A machine of 450 kg is lifted by four eyes; this is the upper rear one, two per machine and 400 a year.

It stands in the corner between a side wall and an upright strip behind it. Measure from the wall's outer face, outward, and from the wall's top edge, down. The strip covers the first 37 mm outward over the full height. Both are steel, and both may carry the eye. A cabinet begins 92 mm outward and 97 mm down. Nothing may stand above the wall's top edge, where another strip lies.

Hooks up to 28 mm thick must pass through, clear of the strip. Allow 4.5 kN on one eye, mainly upward, sometimes sideways from lashings. Indoor use.

The strip blocks the first 37 mm, so the hole has to lie further out than on a plain lug. I put its centre 58 mm from the wall and 31 mm below the top. At 32 mm diameter it starts 42 mm out, about 5 mm clear of the strip.

That reach makes a lever, so the eye becomes a bracket with a deep root: 94 mm down the wall. An upward pull gives 4,500 x 58 / (12.7 x 94² / 6) = 14 MPa at the wall. A sideways pull at the hole's outer edge gives 4,500 x 37 / (94 x 12.7² / 6) = 66 MPa at the strip's edge.

The plate is S235, 12.7 mm thick and laser cut. The top edge is straight and level with the wall's. The outer end is an arc of 31 mm radius, which leaves 15 mm of steel round the hole and ends 89 mm out, short of the cabinet. The lower edge is 46 mm long, and a sloping flank joins it to that arc, so the strip lies fully against the plate.

CAD program (build123d, mm):

```python
"""Rear eye."""

from math import acos, atan2, cos, degrees, dist, radians, sin
from build123d import *

CUT = Mode.SUBTRACT


def polar(r, angle, centre=(0, 0)):
    return centre[0] + r * cos(radians(angle)), centre[1] + r * sin(radians(angle))


EYE_T, EYE_D = 12.7, 32
REAR_EYE_H, REAR_EYE_FOOT, REAR_EYE_OUT, REAR_EYE_R = 94, 46, 58, 31


def holes(d, places):
    with Locations(*places):
        Circle(d / 2, mode=CUT)


def touching(point, centre, r, side):
    """Where a line from the point touches the circle."""
    toward = degrees(atan2(point[1] - centre[1], point[0] - centre[0]))
    return polar(r, toward + side * degrees(acos(r / dist(point, centre))), centre)


centre, foot = (REAR_EYE_OUT, -REAR_EYE_R), (REAR_EYE_FOOT, -REAR_EYE_H)
flank = touching(foot, centre, REAR_EYE_R, 1)
with BuildPart() as eye:
    with BuildSketch():
        with BuildLine():
            Polyline((REAR_EYE_OUT, 0), (0, 0), (0, -REAR_EYE_H), foot, flank)
            ThreePointArc(flank, polar(REAR_EYE_R, 0, centre), (REAR_EYE_OUT, 0))
        make_face()
        holes(EYE_D, [centre])
    extrude(amount=EYE_T)

result = eye.part
```
